Please design the front cover of a pipette's grip. It closes a recess flush, holds two clear panes in place, and must come off by fingernail when the name tag is changed.

Heights are from the grip's foot. The recess is 12.8 mm wide, 1.1 mm deep and runs from 1.6 to 56 mm. The grip's skin has a radius of 11.2 mm at the foot and grows 0.015 mm per mm. Behind the recess 0.9 mm of wall remains, with an opening 5.4 mm wide and 1.7 mm high at each end. At the recess's lower left corner, seen from the front, the grip has a nail notch 0.5 mm deeper than the recess. It runs from the foot up to 4 mm, and from 3.6 to 7.5 mm left of the middle.

The upper pane is 6.84 mm wide and shows from 25.08 to 51.42 mm; the lower is 7.64 mm wide, from 4.58 to 20.72 mm. Each has a step 0.7 mm long at both ends, lying 0.63 mm under the skin, by which it can be held down. Hands and 70% ethanol touch it. We need 50,000 a year.

This is a thin curved frame that has to bend a little, so I choose PP and mould it with the tool opening front to back. It is 12.7 mm wide and 1.1 mm thick, which leaves 0.05 mm all round and a flush face.

The two openings are 7 and 7.8 mm wide. At their ends the cover is undercut to half its thickness, 0.55 mm, and reaches over the panes' steps with 0.08 mm to spare. The panes therefore need no glue. The side rails are still 2.85 and 2.45 mm wide.

A hook 5 mm wide at each end passes through the recess's openings and grips behind the wall. The upper one is square and 0.5 mm deep. The lower one is 0.4 mm deep with a ramped holding face, so a nail in the grip's notch, behind the cover's corner, pulls that end out first and the upper hook then comes free.

The part in CadQuery (millimetres):

```python
"""Cover."""

import math
import cadquery as cq

PLAY = 0.1
HANDLE_H, HANDLE_R, HANDLE_WALL, TAPER = 78.5, 11.2, 2, 0.015
COVER_Z, COVER_W, COVER_T, HOOK_W = (1.6, 56), 12.8, 1.1, 5
WINDOW_Z, WINDOW_W, LEDGE = (25, 51.5), 7, 0.7
TAG_Z = (4.5, 20.8)
TAG_W = 7.8


def skin(z):
    return HANDLE_R + TAPER * z


def bore(z):
    return skin(z) - HANDLE_WALL


def front(width, heights, slope=0.02):
    """A drafted prism through the handle's front, of that size at the skin; it narrows outward."""
    return (
        cq.Workplane("XZ", origin=(0, -HANDLE_R + 5, sum(heights) / 2))
        .rect(width + 10 * slope, heights[1] - heights[0] + 10 * slope)
        .extrude(10, taper=math.degrees(slope))
    )


def shell(outer, inner, z0=-1, z1=HANDLE_H):
    """The layer between two depths under the handle's skin."""
    return (
        cq.Workplane("XZ")
        .polyline([(skin(z0) - inner, z0), (skin(z0) - outer, z0), (skin(z1) - outer, z1), (skin(z1) - inner, z1)])
        .close()
        .revolve(360, (0, 0, 0), (0, 1, 0))
    )


def pane(width, heights, depth):
    """A pane in the cover, with a ledge at each end that the cover holds down."""
    glass = front(width, heights).intersect(shell(-1, depth))
    for z in (heights[0] - LEDGE, heights[1] - 0.2):
        ledge = front(width, (z, z + LEDGE + 0.2)).intersect(shell(COVER_T / 2, depth))
        glass = glass.union(ledge)
    return glass


cover = (
    front(COVER_W - PLAY, (COVER_Z[0] + PLAY / 2, COVER_Z[1] - PLAY / 2), 0.01)
    .intersect(shell(0, COVER_T))
    .cut(pane(WINDOW_W, WINDOW_Z, 2))
    .cut(pane(TAG_W, TAG_Z, 2))
)

# hooks; the lower one is ramped, so that a nail lifts the cover off
for z, way, ramp, h in ((COVER_Z[0] + PLAY, -1, 0.5, 0.4), (COVER_Z[1] - PLAY, 1, 0, 0.5)):
    back = -math.sqrt(bore(z) ** 2 - (HOOK_W / 2) ** 2) + 0.15
    hook = [(-skin(z) + 0.6, 0), (back - ramp / 2, 0), (back + ramp / 2, h), (back + 0.45, h),
            (back + 0.8, 0), (back + 0.8, -1), (-skin(z) + 0.6, -1)]
    cover = cover.union(
        cq.Workplane("YZ")
        .polyline([(y, z + way * dz) for y, dz in hook])
        .close()
        .extrude(HOOK_W / 2, both=True)
    )

result = cover
```
